- One long edge of a welded deck frame, which stiffens a folded sheet skin.
- Skin: 2 mm steel, 1,440 mm long and 52 mm deep outside, with its edges folded down over the frame.
- Leave 1 to 2 mm between frame and fold at each end, for welding errors.
- The skin's edge is held by 4.8 mm blind rivets at 0, ±145, ±290, ±435, ±580 and ±675 mm from the middle.
- At each end it meets a 40 mm square tube at a right angle.
- Six 40 mm square tubes butt against its inner face at 180 mm pitch. Each brings up to about 2 kN, reversing.
- Quantity: 120 a year. Indoors, painted.

Six reversing loads arrive through welds, so the joints matter more than the plain tube between them. I use 40 x 40 mm S235 tube with a 4 mm wall. It matches its neighbours' height, fits inside the 52 mm skin, and gives the welds thick metal to run on. The frame's fatigue life still has to be tested.

The length is 1,440 - 2 × (2 + 1.5) = 1,433 mm, which leaves 1.5 mm to each fold. Both ends are sawn at 45°. The mitres close the corners of the frame, so no open tube ends or caps remain.

Eleven 5 mm holes go through the outer wall only, where the blind rivets set. They are drilled after welding, through the holes in the skin, so weld shrinkage can't put them out of line. The tube is powder coated together with the frame.

The part in build123d (millimetres):

```python
"""Side tube."""

from build123d import *

DECK_L = 1440
DECK_W = 1250
SKIN_T = 2
TUBE, TUBE_WALL, TUBE_R = 40, 4, 8  # EN 10219
SKIN_GAP = 1.5  # two gaps take up 1 from the welding jig, 1 out of square, 0.5 from the folds and the coats
DECK_FRAME_L, DECK_FRAME_W = (size - 2 * (SKIN_T + SKIN_GAP) for size in (DECK_L, DECK_W))
RIVET_HOLE = 5
SIDE_RIVETS = (-675, *range(-580, 581, 145), 675)


def square_tube(length):
    with BuildPart() as part:
        with BuildSketch(Plane.YZ):
            RectangleRounded(TUBE, TUBE, TUBE_R)
            offset(amount=-TUBE_WALL, mode=Mode.SUBTRACT)
        extrude(amount=length / 2, both=True)
    return part.part


length = DECK_FRAME_L
rivets = SIDE_RIVETS

with BuildPart() as part:
    add(square_tube(length))
    with BuildSketch():
        Trapezoid(length, TUBE, 45, rotation=180)
    extrude(amount=TUBE, both=True, mode=Mode.INTERSECT)
    with BuildSketch(Plane.XZ):
        with Locations(*[(x, 0) for x in rivets]):
            Circle(RIVET_HOLE / 2)
    extrude(amount=-TUBE, mode=Mode.SUBTRACT)

result = part.part
```
